Roof of a drone's drop unit; it carries the servo that draws the load pin. 40 a year, outdoors.

Datum: centre of the metal shoe's underside, x forward, z up, in mm.
- Shoe, M3 threads: (-22, ±15.5), (22, -15.5), (16, 15.5). Through it also pass the pin bearing's screws at (0, ±15.5), an M4 eye screw at (-27, 0), and two board screw tips at (-10, 0) and (2.5, 0). The servo cable enters at (17.5, 0), 20 x 15. It is tied to the inner edge of the servo's wall, at y = 11, z = -43.
- Housing below: 112 x 84, M3 from above at (±51, ±11), heads flush.
- Servo: body 40 x 20, upright, centre at y = 29.4, z = -33; ears against x = 20.5, holes 48 x 10. It goes in from the side.
- Stalled, it pulls 182 N along y at x = 2.5, z = -34.
- Shut the slide's rear end, x = -35, with foam 56 x 10 x 3 pressed to 2.3. The unit must not enter turned round.

A frozen pin sets the strength. With 182 N at the pin, about 95 N reaches the lower servo screws and bends the 8 mm strip beside the servo's opening with 2.4 N m, about 27 MPa. Lower down, the 2 x 4 mm slot for the cable's tie weakens the strip, but the moment there is only 1.5 N m, which gives about 21 MPa. The pull also twists the strip, which is weakest against that at the slot, so a stall is still to be tested. ASA carries such a load along its layers but hardly across them. So the part is printed solid on its front edge, which lays the servo's wall in the layers.

The wall is 8 mm thick. A gusset in its plane and a 3 mm buttress on its front face lead the pull into a foot 5 mm thick and 39 mm wide, which is screwed to both sides of the shoe. The servo's opening breaks out at the wall's edge, so the servo slides in from the side. The gusset covers the front 7 mm of the cable's opening; the 13 x 15 mm left still pass the servo's three-pin plug.

The roof is 3 mm thick and follows the housing's outline, with countersunk holes for its screws. At the rear a 4 mm upstand backs the foam. It also blocks the slide if someone offers the unit up the wrong way round.

The model, in OpenSCAD:

```openscad
/* Release bracket. The roof of the release unit with the wall that carries the servo. Origin under the roof.
A buttress and a foot lead the servo's push and pull into both sides of the shoe.
The upstand shuts the back of the dovetail, and keeps a unit that is turned round from entering it. */

$fn = 96;
eps = 0.01;

CLEAR_3 = 3.4;
CLEAR_4 = 4.5;
PILOT_D = 2.3;  // for 2.9 tapping screws
BODY_Z = 368;

// A place and its mirror image across the centre line.
function both(x, y) = [[x, -y], [x, y]];

// The corners of a centred rectangle.
function four(x, y) = [[x, -y], [-x, -y], [-x, y], [x, y]];

SLIDE_PLAY = 0.3;
DOVE_SIDE = 70;
DOVE_H = 11.5;
RAIL_SEAL = [56, 10, 3];
RAIL_SEAL_GAP = 2.3;
UPSTAND_T = 4;
SHOE_DROP = 0.5;
SHOE_WINDOW = [17.5, 0, 20, 15];  // x, y, length, width
SMALL_R = 3.2;
SHOE_SCREW_Y = 15.5;
CLEVIS_SCREWS = both(0, SHOE_SCREW_Y);
SHOE_SCREWS = both(-22, SHOE_SCREW_Y);
WALL_SCREWS = [[22, -SHOE_SCREW_Y], [16, SHOE_SCREW_Y]];
CARD_SCREWS = [[-10, 0], [2.5, 0]];
SHROUD_L = 112;
SHROUD_W = 84;
SHROUD_R = 12;
ROOF_T = 3;
SHROUD_SCREWS = four(51, 11);
SINK_D = 6.72;
ANCHOR_AT = [-27, 0];
PIN_Z = 322;
PIN_EYE = 15;
CRANK = 12;
LINK_L = 9.5;
SWING = 24;
SERVO_SIZE = [37, 20, 40];  // standard servo: 40 x 20, holes 48 x 10
SERVO_SHAFT = 10;
SERVO_HOLES = four(5, 24);
SERVO_WALL_X = 20.5;
SERVO_WALL_T = 8;
SERVO_EAR_L = 54;
SERVO_WALL_Y = [11, 39];
WALL_FOOT_L = 16;
WALL_FOOT_W = 39;
WALL_FOOT_T = 5;
SHOE_Z = BODY_Z - DOVE_H - SHOE_DROP;
ROOF_Z = SHOE_Z - ROOF_T;
RAIL_SEAL_X = DOVE_SIDE / 2 + RAIL_SEAL_GAP;
SERVO_Y = PIN_EYE + LINK_L + CRANK * sin(SWING);
SERVO_Z = PIN_Z + CRANK * cos(SWING);

servo_z = SERVO_Z - SERVO_SHAFT - ROOF_Z;
near = SERVO_WALL_Y[0];
far = SERVO_WALL_Y[1];
low = servo_z - SERVO_EAR_L / 2 - 1;
back = SERVO_WALL_X + SERVO_WALL_T;

// Round holes from the level z upwards, open at both ends.
module holes(d, places, z, depth) {
    for (p = places)
        translate([p[0], p[1], z - eps])
            cylinder(d = d, h = depth + 2 * eps);
}

// A rectangle with corner radius r, extruded from the level z.
module pad(x, y, length, width, z, height, r = 0) {
    translate([x, y, z])
        linear_extrude(height)
            if (r > 0)
                offset(r = r) square([length - 2 * r, width - 2 * r], center = true);
            else
                square([length, width], center = true);
}

// A pad to cut with, open at both ends.
module pocket(x, y, length, width, z, depth, r = 0) {
    pad(x, y, length, width, z - eps, depth + 2 * eps, r);
}

// Places children drawn in (y, z) on the wall, with their height along x.
module on_wall() {
    translate([SERVO_WALL_X, 0, 0])
        rotate([90, 0, 90])
            children();
}

module roof_and_wall() {
    difference() {
        union() {
            pad(0, 0, SHROUD_L, SHROUD_W, 0, ROOF_T, SHROUD_R);
            pad(SERVO_WALL_X + SERVO_WALL_T / 2, (near + far) / 2, SERVO_WALL_T, far - near, low, -low);
            pad(back - WALL_FOOT_L / 2, 0, WALL_FOOT_L, WALL_FOOT_W, -WALL_FOOT_T, WALL_FOOT_T);
        }
        pocket(SHOE_WINDOW[0], SHOE_WINDOW[1], SHOE_WINDOW[2], SHOE_WINDOW[3],
               -WALL_FOOT_T, ROOF_T + WALL_FOOT_T, SMALL_R);
    }
}

// The buttress closes the lower part of the window behind the wall.
module buttress() {
    on_wall()
        linear_extrude(SERVO_WALL_T)
            polygon([[near, 0], [-near, 0], [-near, -WALL_FOOT_T], [near, low / 2]]);
}

module gusset() {
    translate([0, near + ROOF_T, 0])
        rotate([90, 0, 0])
            linear_extrude(ROOF_T)
                polygon([[back, 0], [back, low / 2], [back + 2 * SERVO_WALL_T, 0]]);
}

difference() {
    union() {
        roof_and_wall();
        buttress();
        pad(-RAIL_SEAL_X - UPSTAND_T / 2, 0, UPSTAND_T, RAIL_SEAL[0], ROOF_T, RAIL_SEAL[1]);
        gusset();
    }
    on_wall() {
        pocket(near + 3, servo_z - SERVO_SHAFT, 2, 4, 0, SERVO_WALL_T);  // slot for the cable's tie
        pocket(SERVO_Y, servo_z, SERVO_SIZE[1] + 2 * SLIDE_PLAY, SERVO_SIZE[2] + 2 * SLIDE_PLAY, 0, SERVO_WALL_T);
        translate([SERVO_Y, servo_z, 0])
            holes(PILOT_D, SERVO_HOLES, 0, SERVO_WALL_T);
    }
    holes(CLEAR_3, WALL_SCREWS, -WALL_FOOT_T, ROOF_T + WALL_FOOT_T);
    holes(CLEAR_3, concat(CLEVIS_SCREWS, SHOE_SCREWS, SHROUD_SCREWS, CARD_SCREWS), 0, ROOF_T);
    holes(CLEAR_4, [ANCHOR_AT], 0, ROOF_T);
    for (p = SHROUD_SCREWS)
        translate([p[0], p[1], ROOF_T - SINK_D / 2])
            cylinder(r1 = 0, r2 = SINK_D / 2 + eps, h = SINK_D / 2 + eps);
}
```
